To throw off a pipette's tip, the thumb pushes this button 6 mm down, normally with under 40 N but with 100 N at worst. It drives an upright 4 mm steel rod, knurled at the top and with a 0.3 mm chamfer; from that rod's axis, a fixed wall stands 5.5 mm behind, and the housing's hollow, into which the button slides, reaches 4.9 mm forward and is 14 mm wide at the axis and 18 mm at the wall, with its front rim 20.6 mm below the rod's end at rest. The counter and a bearing for the rod, 9 mm wide together, come within 1.5 mm of the axis from behind, up to 14.2 mm below the rod's end at rest; no gap may open at the front rim, ethanol is wiped over everything, and 50,000 are needed a year.

The thumb should push straight down the rod, so the head sits over it, 18.5 mm wide and about 11 mm deep. The rod's end bears on the floor of its hole: 100 N over 9.1 mm² is 11 MPa, which acetal takes. The hole is 7 mm deep and 0.08 mm under the rod's size, so the knurl holds by press fit. Two ribs tie the boss round it to the front and back walls.

A skirt hangs 24 mm below the rod's end, about 3 mm past the housing's rim at rest, so the front stays closed.  Its back is open for the lower 17 mm and 13 mm wide. Pushed down 6 mm, the boss and the opening's top edge still pass 1.2 mm above the rod's bearing.

I mould it in acetal, which slides well if it touches the housing and stands ethanol. It is hollow from below, under a roof about 1.8 mm thick.

The model, in CadQuery:

```python
"""Ejector button. The origin is on the rod's axis at the skirt's lower edge, 24 mm below the rod's end; +Z is up, and +Y points to the fixed wall behind."""

import cadquery as cq

DRAFT = 0.01  # mm a mm, on long moulded faces
BODY_Z = 169
ROOM_FLAT = 5
RETAINER_FRONT = 10.8
EJECT_Y = -16.5
THUMB_L = 28
THUMB_HEAD = 23
THUMB_GAP = 0.65  # behind the button, room for its gate's vestige
EJECT_ROD_D = 4
EJECT_ROD_L = 102
EJECT_ROD_IN = 10
EJECT_ROD_Z = BODY_Z - 1 - EJECT_ROD_IN
THUMB_Z = EJECT_ROD_Z + EJECT_ROD_L - (THUMB_L - 4)


def post(r, z0, z1):
    """A round boss or hole with draft: radius r at z0, narrowing toward z1."""
    return (
        cq.Workplane("XZ")
        .polyline([(0, z0), (r, z0), (r - DRAFT * abs(z1 - z0), z1), (0, z1)])
        .close()
        .revolve(360, (0, 0, 0), (0, 1, 0))
    )


top, rear, head = THUMB_L, -RETAINER_FRONT - THUMB_GAP - EJECT_Y, THUMB_HEAD


def form(z0, z1, half, nose, flat, back, lean):
    """An elliptical nose, cut off flat at the back; its walls lean out by lean mm a mm."""
    grow = lean * (z1 - z0)
    behind = (
        cq.Workplane("YZ")
        .polyline([(back, z0), (back + grow, z1), (40, z1), (40, z0)])
        .close()
        .extrude(15, both=True)
    )
    return (
        cq.Workplane("XY", origin=(0, -EJECT_Y - flat, z0))
        .ellipse(half, nose - flat)
        .workplane(offset=z1 - z0)
        .ellipse(half + grow, nose - flat + grow)
        .loft()
        .cut(behind)
    )


def above(drop):
    """All that lies over the sloping top, lowered by drop."""
    slope = cq.Plane((0, rear, top - drop), (1, 0, 0), (0, -0.27, 1))
    return cq.Workplane(slope).rect(80, 80).extrude(20)


cap = (
    form(head, top + 2, 9.3, 22.6, 10.5, rear, -0.03)
    .cut(above(0))
    .faces(">Z")
    .edges()
    .fillet(1.6)
)
room = form(-1, top, 8.35, 19.95, ROOM_FLAT, rear - 1.2, -2.5 * DRAFT).cut(above(1.9))

# clears the counter
window = (
    cq.Workplane("XZ", origin=(0, rear - 2.5, 0))
    .polyline([(-6.6, -1), (6.6, -1), (6.3, 17), (-6.3, 17)])
    .close()
    .extrude(-4)
)

part = (
    form(0, head, 9.55, 21.15, ROOM_FLAT, rear - 0.3, DRAFT)
    .union(cap)
    .cut(room)
    .cut(window)
    .union(post(3.2, top - 2.4, 17))
)
for side, high in ((-1, top - 3.5), (1, top - 2.1)):  # tie the boss to the skirt
    part = part.union(
        cq.Workplane("XZ", origin=(0, 2 * side, 0))
        .polyline([(-1.6, 17), (1.6, 17), (1.75, high), (-1.75, high)])
        .close()
        .extrude(-2 * side)
    )
part = part.cut(
    cq.Workplane("XY", origin=(0, 0, 17))
    .circle(EJECT_ROD_D / 2 - 0.04)
    .extrude(EJECT_ROD_Z + EJECT_ROD_L - THUMB_Z - 17)
)

result = part
```
